- Crank for a shaking table. Three of them carry the table round a 20 mm circle, so the pin axis lies 10 mm off the main axis.
- Heights are above the bench.
- Main axis: two bearings, 15 mm bore and 11 mm wide, with a 6 mm spacer between, fill 16 to 44 mm. Their housing ends at 49 mm.
- Pin axis: one such bearing from 82 to 93 mm.
- An M6 screw and a thick washer at each end clamp the inner rings.
- On one crank a pulley, bore 40 mm, sits concentric from 51 to 61 mm.
- A counterweight lies at 61 mm, held by two M5 screws 9 mm either side of centre and 10 mm from the main axis, away from the pin.
- Load at 500 rpm: 644 N sideways over three cranks, from 20 kg on a table of 3.5 kg, turning with them; each also takes 343 N up and 497 N down every turn.
- 4,500 a year.

The throw sets the orbit, and all three cranks must match. The journal and web are turned on centre. The pin is then turned in jaws bored 10 mm off centre, so every part gets the same offset.

The load turns with the crank and always presses the same side of the inner rings. They can therefore slide on, and both seats are 14.99 mm. Because the crank is lifted every turn, the rings must be clamped axially. They stop against 19 mm shoulders, and each seat ends 0.5 mm short of the ring's face, so the washer presses on the ring and not on the shaft. The M6 threads are 15 mm deep.

The 40 mm web centres the pulley and leaves 4 mm of metal outside the M5 threads. It clears the housing by 2 mm.

Even if one crank took all 644 N, the moment at the upper main bearing would be 644 x 0.049 + 497 x 0.010 = 36.5 N m. On a 15 mm section that is about 110 MPa, which C45 carries easily.

The model, in CadQuery:

```python
"""Eccentric."""

import cadquery as cq

THROW = 10
FOOT_H = 20
BASE_T = 8
BASE_Z = FOOT_H + BASE_T
JOURNAL = 15
BEARING_W = 11
SPACER_L = 6
SHAFT_SEAT = JOURNAL - 0.01
LIP = 3
WELL_SPIGOT = 15
CUP_SPIGOT = 7
WELL_SEAT = 2 * BEARING_W + SPACER_L
LOW_BEARING_Z = BASE_Z - WELL_SPIGOT + LIP
WEB_D, WEB_Z, WEB_T = 40, 51, 10
PLATE_Z = 89
PIN_BEARING_Z = PLATE_Z + CUP_SPIGOT - LIP - BEARING_W
END_GAP = 0.5
END_SCREW, END_TAPPED, END_DRILLED = 6, 15, 18
JOURNAL_ENDS = LOW_BEARING_Z + END_GAP, PIN_BEARING_Z + BEARING_W - END_GAP
WEIGHT_SCREWS = [(-9, 10), (9, 10)]


def rod(d, z0, z1, y=0):
    return cq.Workplane("XY", origin=(0, y, z0)).circle(d / 2).extrude(z1 - z0)


low, high = JOURNAL_ENDS
shaft = (
    cq.Workplane("XY", origin=(0, 0, WEB_Z))
    .circle((WEB_D - 0.03) / 2)
    .pushPoints(WEIGHT_SCREWS)
    .circle(5 / 2)
    .extrude(WEB_T)
)
for y, web, shoulder, end in ((0, WEB_Z, LOW_BEARING_Z + WELL_SEAT, low), (-THROW, WEB_Z + WEB_T, PIN_BEARING_Z, high)):
    shaft = shaft.union(rod(JOURNAL + 4, web, shoulder, y)).union(rod(SHAFT_SEAT, shoulder, end, y))
shaft = shaft.faces("<Z or >Z").edges().chamfer(0.5)
for d, depth in ((END_SCREW, END_TAPPED), (END_SCREW - 1, END_DRILLED)):
    shaft = shaft.cut(rod(d, low, low + depth)).cut(rod(d, high, high - depth, -THROW))

result = shaft
```
